A lower carriage hangs from an upper one on two rods. When the lower one lands on its stop, the upper one travels on 44.2 mm and slides down the rods. Each machine takes two, so 300 a year.

Heights are from the floor of the rod's hole in the lower carriage.
- The hole is 6.1 mm wide and 15 deep. An M3 screw from the side, at height 11, locks the rod.
- Above, the rod slides in an acetal bush with a 6.6 mm bore. The bush only passes it; rails do the guiding.
- A stop wider than the 6.8 mm hole above the bush must land on the upper carriage at height 170. A 9 mm washer under an M4 screw is available.
- A coil spring with a 7 mm inside diameter surrounds the rod.
- It carries 11 N at rest. Allow for a 500 N jerk when the lower carriage is picked up.
- Indoors, without oil.

I start from 6 mm hardened shaft. It comes ground, so only its ends need work, and a hard, smooth surface suits the dry acetal bush. It has 0.3 mm of play a side there and 0.5 mm inside the spring.

The rod is 170 mm long, so the washer on its upper end lands at the right height. That end is drilled and tapped M4, 10.5 mm deep, in the softer core.

Near the lower end, a groove 4.2 mm in diameter and 4.15 wide is centred at height 11. The M3 screw's tip bears on its floor, and the groove's shoulder catches the screw if it loosens a little. The groove is only 0.9 mm deep, though: a screw that backs out 1.8 turns frees the rod, and the carriage can drop. So the screw must be set with medium thread locker. The groove is the weakest section: 500 N on 13.9 mm² is 36 MPa.

Small 0.3 mm chamfers let the rod enter the bush and its hole. The groove is cut through the hard skin with carbide or hard-turning inserts.

The model, in CadQuery:

```python
"""Link rod."""

import cadquery as cq

PITCH = {3: 0.5, 4: 0.7, 5: 0.8, 6: 1, 8: 1.25}
carriage_h = 85
carriage_z = 276
carriage_top = carriage_z + carriage_h
nose_plate_h = 61
nose_plate_z = 145
nose_plate_top = nose_plate_z + nose_plate_h
link_d = 6
link_seat = 15
link_l = carriage_top - nose_plate_top + link_seat
link_groove_d, link_groove_w, link_groove_z, link_edge, link_tap = 4.2, 4.15, 11, 0.3, 10.5


def tap(body, size, depth):
    """Blind threads, drilled three pitches deeper."""
    body = body.faces(">Z").workplane().hole(size, depth)
    return body.faces(">Z").workplane().hole(size - PITCH[size], depth + 3 * PITCH[size])


low = link_groove_z - link_groove_w / 2
groove = (
    cq.Workplane("XY")
    .workplane(offset=low)
    .circle(link_d)
    .circle(link_groove_d / 2)
    .extrude(link_groove_w)
)

rod = (
    cq.Workplane("XY")
    .circle(link_d / 2)
    .extrude(link_l)
    .edges("%CIRCLE")
    .chamfer(link_edge)
    .cut(groove)
)

result = tap(rod, 4, link_tap)
```
